Cover for the service opening in a mannequin's back. The back is a 2 mm plastic shell, curved both ways, and we have its surface as data. The opening is 140 mm high and 210 mm wide; take its centre as the datum.

Four M5 threads in rubber nuts sit beside it, 55 mm above and below the centre and 121 mm to each side. Each stands square to the curved surface, with a rim 14 mm across and 1.5 mm thick that lies on the shell. A rain jacket goes over everything, so the cover must follow the back's shape without a visible step, and it should shed the water that gets under the jacket. Fitters take it off to reach the arm drive. No load apart from a hand. 400 per year.

The cover has to repeat a doubly curved back, so it is formed from sheet like the back itself: ABS, 2 mm thick, vacuum-formed over the back's own shape moved outward by 3.5 mm. That is the shell's 2 mm plus the 1.5 mm rims, so the cover rests evenly on all four nuts and stays parallel to the shell.

It measures 180 x 274 mm. It overlaps the opening by 20 mm above and below, so water on the cover drips off clear of the opening. At the sides it overlaps by 32 mm, because the screws sit 16 mm outside the opening and need as much material again beyond them.

The 5.5 mm holes are drilled square to the surface, in line with the nuts, so the heads lie flat under the jacket. The rims leave a gap of 1.5 mm all round. Left open at the top, it would let water that runs down the shell in behind the cover, which would then shed only what lands on the cover itself. So a strip of soft closed-cell foam, 10 mm wide and 3 mm thick, is glued inside along the whole top edge. It fills the gap, squeezed to about half its thickness, and fits within the 20 mm overlap, clear of the nuts. The water runs off over the cover or round the strip's ends, which lie 32 mm outside the opening. The sides and the bottom edge stay open.

The model, in CadQuery:

```python
"""Hatch. X runs up the back, Y across it, and the outside faces -Z. The opening's centre is at X = 1240, Y = 0."""

import math
import cadquery as cq

FAR = 2000
SHELL_WALL = 2.0
DRAFT, SKIRT = 3, 8  # every last leans in by DRAFT and runs SKIRT past its seam
SHOULDER_ROWS = [(1380, 187, 136, 103, 2.4), (1422, 196, 131, 102, 2.2), (1465, 187, 117, 97, 2.1),
                 (1498, 170, 102, 74, 2.0), (1524, 122, 93, 51, 2.0), (1543, 78, 88, 37, 2.1), (1562, 64, 86, 32, 2.2)]
CHEST_ROWS = [(850, 170, 100, 146, 2.6), (1050, 150, 121, 125, 2.6), (1145, 156, 131, 115, 2.6), (1250, 169, 142, 104, 2.6),
              (1330, 177, 137, 97, 2.6), *SHOULDER_ROWS]
CLEAR = {3: 3.4, 4: 4.5, 5: 5.5, 6: 6.6, 8: 9}
WELL_RIM = 1.5
DIMPLES = [(1406, 28, -9, 1410, 28, -9, 45)]  # sink the shoulder screws under the jacket
HATCH_X = 1240
HATCH_L = 140
HATCH_W = 210
HATCH_LAP = (20, 32)  # above and below, at the sides; a foam strip 10 x 3 is glued inside along the top edge
HATCH_SCREWS = (55, 121)


def running(steps):
    """The running total of the steps, from 0."""
    run = [0]
    for step in steps:
        run.append(run[-1] + step)
    return run


def eased(rows, step):
    """Rows at even steps, on curves that pass through the given ones and never overshoot them."""
    gaps = [math.hypot(b[0] - a[0], max(abs(v - u) for u, v in zip(a[1:], b[1:]))) for a, b in zip(rows, rows[1:])]
    rates = [[(v - u) / h for u, v in zip(a, b)] for a, b, h in zip(rows, rows[1:], gaps)]
    slopes = [rates[0], *([2 * p * q / (p + q) if p * q > 0 else 0 for p, q in zip(a, b)] for a, b in zip(rates, rates[1:])), rates[-1]]
    run, out = running(gaps), []
    count = round(run[-1] / step)
    for s in (run[-1] * i / count for i in range(count + 1)):
        k = min(sum(r <= s for r in run), len(gaps)) - 1
        t, h = (s - run[k]) / gaps[k], gaps[k]
        out.append([(1 + 2 * t) * (1 - t) ** 2 * a + t * (1 - t) ** 2 * h * p + t * t * (3 - 2 * t) * b + t * t * (t - 1) * h * q
                    for a, b, p, q in zip(rows[k], rows[k + 1], slopes[k], slopes[k + 1])])
    return out


def full(value, n):
    """A sine or cosine, swelled to a superellipse of fullness n."""
    return math.copysign(abs(value) ** (2 / n), value)


def spaced(points, shares):
    """Points at the given shares of the way along a chain of points."""
    run = running(math.dist(a, b) for a, b in zip(points, points[1:]))
    out = []
    for s in (run[-1] * share for share in shares):
        i = min(sum(r <= s for r in run), len(points) - 1) - 1
        t = (s - run[i]) / (run[i + 1] - run[i])
        out.append(cq.Vector(*(u + (v - u) * t for u, v in zip(points[i], points[i + 1]))))
    return out


def fold_height(p, x0, y0, h0, x1, y1, h1, width):
    t = min(max(((p.x - x0) * (x1 - x0) + (p.y - y0) * (y1 - y0)) / ((x1 - x0) ** 2 + (y1 - y0) ** 2), 0), 1)
    return (h0 + (h1 - h0) * t) * math.exp(-(math.hypot(p.x - x0 - (x1 - x0) * t, p.y - y0 - (y1 - y0) * t) / width) ** 2)


def last(ribs, folds=(), step=20, count=32):
    """The net of a half form below z = 0: an arch over each rib (x0, y0, x1, y1, height, fullness)."""
    net = []
    for x0, y0, x1, y1, high, n in eased(ribs, step):
        lean = math.tan(math.radians(DRAFT)) * (high + SKIRT) / math.hypot(x1 - x0, y1 - y0)
        arch = []
        for turn in (k * math.pi / 240 for k in range(241)):
            rise = full(math.sin(turn), n)
            t = 0.5 - (0.5 - lean * rise) * full(math.cos(turn), n)
            arch.append((x0 + (x1 - x0) * t, y0 + (y1 - y0) * t, (high + SKIRT) * rise - SKIRT))
        row = spaced(arch, [k / count for k in range(count + 1)])
        net.append([cq.Vector(p.x, p.y, -(p.z + math.tanh((p.z + SKIRT) / 30) * sum(fold_height(p, *fold) for fold in folds))) for p in row])
    outward = (net[1][count // 2] - net[0][count // 2]).cross(net[1][-1] - net[1][0]).z < 0
    return net if outward else [row[::-1] for row in net]


def lifted(net, lift):
    """The net, moved outward square to itself."""
    out, size = [], len(net[0])
    for i, row in enumerate(net):
        below, above = net[max(i - 1, 0)], net[min(i + 1, len(net) - 1)]
        beside = [(max(j - 1, 0), min(j + 1, size - 1)) for j in range(size)]
        out.append([row[j] + (above[j] - below[j]).cross(row[b] - row[a]).normalized() * lift for j, (a, b) in enumerate(beside)])
    return out


def lofted(net):
    wires = [cq.Wire.assembleEdges([cq.Edge.makeSpline(row, parameters=list(range(len(row))))]) for row in net]
    return cq.Solid.makeLoft(wires).Faces()[0]


def hatch_seats(outside):
    """The hatch's four screws, square to the outside of the back shell."""
    seats = []
    for x in (HATCH_X - HATCH_SCREWS[0], HATCH_X + HATCH_SCREWS[0]):
        for y in (-HATCH_SCREWS[1], HATCH_SCREWS[1]):
            ray = cq.Edge.makeLine(cq.Vector(x, y, 0), cq.Vector(x, y, -FAR))
            ends = sorted(ray.split(outside).Vertices(), key=lambda v: -v.Z)
            point = ends[1].Center()
            normal = outside.normalAt(point)
            normal = normal * -math.copysign(1, normal.z)
            seats.append(cq.Plane(origin=point + normal * SHELL_WALL, normal=normal))
    return seats


chest = last([(x, -half, x, half, back, n) for x, half, front, back, n in CHEST_ROWS], DIMPLES)
lift = SHELL_WALL + WELL_RIM
under, over = lofted(lifted(chest, lift)), lofted(lifted(chest, lift + SHELL_WALL))

long, wide = HATCH_L / 2 + HATCH_LAP[0], HATCH_W / 2 + HATCH_LAP[1]

# the hatch is the middle slice of a block cut by its two skins
block = cq.Workplane("XY", origin=(HATCH_X, 0, 0)).rect(2 * long, 2 * wide).extrude(-FAR)
slices = sorted(block.val().split(under, over).Solids(), key=lambda s: s.Center().z)

result = cq.Workplane(obj=slices[1])
for seat in hatch_seats(lofted(chest)):
    result = result.cut(cq.Workplane(seat).circle(CLEAR[5] / 2).extrude(4 * SHELL_WALL, both=True))
```
